A levelling rod on a robot arm ends in an eye that swings on a fixed pin. Measure from the bearing's centre.
- Spherical plain bearing: 35 mm outside, outer ring 12 wide, inner ring 16 wide. It must come out for replacement.
- On one side a boss face stands 15 mm away; a spacer 27 across fills the space between boss and inner ring.
- On the other side a round cap, 34 across, begins 9 mm away and should shield the bearing.
- Rod: M20 × 2.5, its end 42 mm away. Its lock nut seats 68 mm away.
- Pull up to 15 kN.
- Splashes and dust; 600 needed a year.

Ring and shank in one piece suit an investment casting in steel: only the faces, the bore with its lip and groove, and the thread need cutting. Without a fillet, the shank would meet the ring in a sharp inside corner, where the casting can tear as it cools and a crack can start under load. So a fillet of 1.5 mm runs all round there. The ring's outer edges are rounded to 3 mm, which lets the fillet end just below the machined faces.

The ring is 48 across and 28 wide, which leaves 1 mm to the boss. The bearing goes in from the cap's side against an 8 mm lip, and a circlip holds it, so it can be changed. The lip's bore of 28 lets the spacer through with 0.5 mm all round. The seat runs on past the circlip to the face, and the 34 mm cap sits inside it with about 0.5 mm to spare; that narrow gap shields the bearing.

The shank is 27 across. Round the M20 thread, 258 mm² remain, so 15 kN gives 58 MPa. The thread is 30 deep and the rod engages 26 of that, leaving 4 mm for adjustment.

CAD program (FreeCAD, mm):

```python
"""Coarse rod eye."""

import math
import FreeCAD as App
import Part
from FreeCAD import Vector

LEAD_IN = 0.8
TIGHT = 0.04
POINT = 140  # drill point
CLIP_GROOVE, CLIP_SLOT = 37, 1.6
EYE_W = 28
EYE_D = 48
EYE_FILLET, EYE_ROUND = 1.5, 3  # between shank and ring; the ring's outer edges, so that the fillet ends below the machined faces
EYE_SHANK_D, EYE_SHANK_L, EYE_LIP, EYE_LIP_D, EYE_THREAD = 27, 68, 8, 28, 30
BEARING_OD, BEARING_OUTER_W = 35, 12  # GE20-UK-2RS, 78 kN static; it takes up any tilt of its pin
ROD_THREAD = 20
ROD_PITCH = 2.5


def drill_point(d):
    return d / 2 / math.tan(math.radians(POINT / 2))


def seat(d, depth, z):
    """A fitting bore with a lead-in chamfer, down from z."""
    return [
        Part.makeCylinder(d / 2, depth + 1, Vector(0, 0, z - depth)),
        Part.makeCone(d / 2, d / 2 + LEAD_IN, LEAD_IN, Vector(0, 0, z - LEAD_IN)),
    ]


EYE_SEAT_DEEP = EYE_W - EYE_LIP
EYE_CLIP_Z = EYE_W / 2 - EYE_SEAT_DEEP + BEARING_OUTER_W
EYE_SEAT = BEARING_OD - TIGHT / 2


def eye_blank(stock=0.8):
    """The investment casting of a rod eye: the ring about z, the shank along x."""
    half = EYE_W / 2 + stock
    ring = Part.makeCylinder(EYE_D / 2, 2 * half, Vector(0, 0, -half))
    ring = ring.makeFillet(EYE_ROUND, [e for e in ring.Edges if isinstance(e.Curve, Part.Circle)])
    ring = ring.cut(Part.makeCylinder(EYE_LIP_D / 2 - stock, 2 * half + 2, Vector(0, 0, -half - 1)))
    ring = ring.rotated(Vector(0, 0, 0), Vector(0, 0, 1), 180)  # the surface's seam lies away from the shank

    start = EYE_D / 2 - 6
    shank = Part.makeCylinder(EYE_SHANK_D / 2, EYE_SHANK_L + stock - start)
    shank.Placement = App.Placement(Vector(start, 0, 0), App.Rotation(Vector(1, 1, 1), 120))

    blank = ring.fuse(shank)
    # where the shank meets the ring
    joint = [e for e in blank.Edges if e.BoundBox.XMin > 15 and e.BoundBox.XMax < 30]
    return blank.makeFillet(EYE_FILLET, joint)


def rod_eye(pitch):
    core, deep = ROD_THREAD - pitch, EYE_THREAD + 2.5 * pitch
    eye = eye_blank().common(
        Part.makeBox(2 * EYE_SHANK_L, 2 * EYE_D, EYE_W, Vector(-EYE_SHANK_L, -EYE_D, -EYE_W / 2))
    )

    eye = eye.cut(seat(EYE_SEAT, EYE_SEAT_DEEP, EYE_W / 2))
    eye = eye.cut(Part.makeCylinder(EYE_LIP_D / 2, EYE_W + 2, Vector(0, 0, -EYE_W / 2 - 1)))
    eye = eye.cut(Part.makeCylinder(CLIP_GROOVE / 2, CLIP_SLOT, Vector(0, 0, EYE_CLIP_Z)))

    inward = Vector(-1, 0, 0)
    return eye.cut([
        Part.makeCylinder(ROD_THREAD / 2, EYE_THREAD + 1, Vector(EYE_SHANK_L + 1, 0, 0), inward),
        Part.makeCylinder(core / 2, deep, Vector(EYE_SHANK_L, 0, 0), inward),
        Part.makeCone(core / 2, 0, drill_point(core), Vector(EYE_SHANK_L - deep, 0, 0), inward),
    ])


result = rod_eye(ROD_PITCH)
Part.show(result)
```
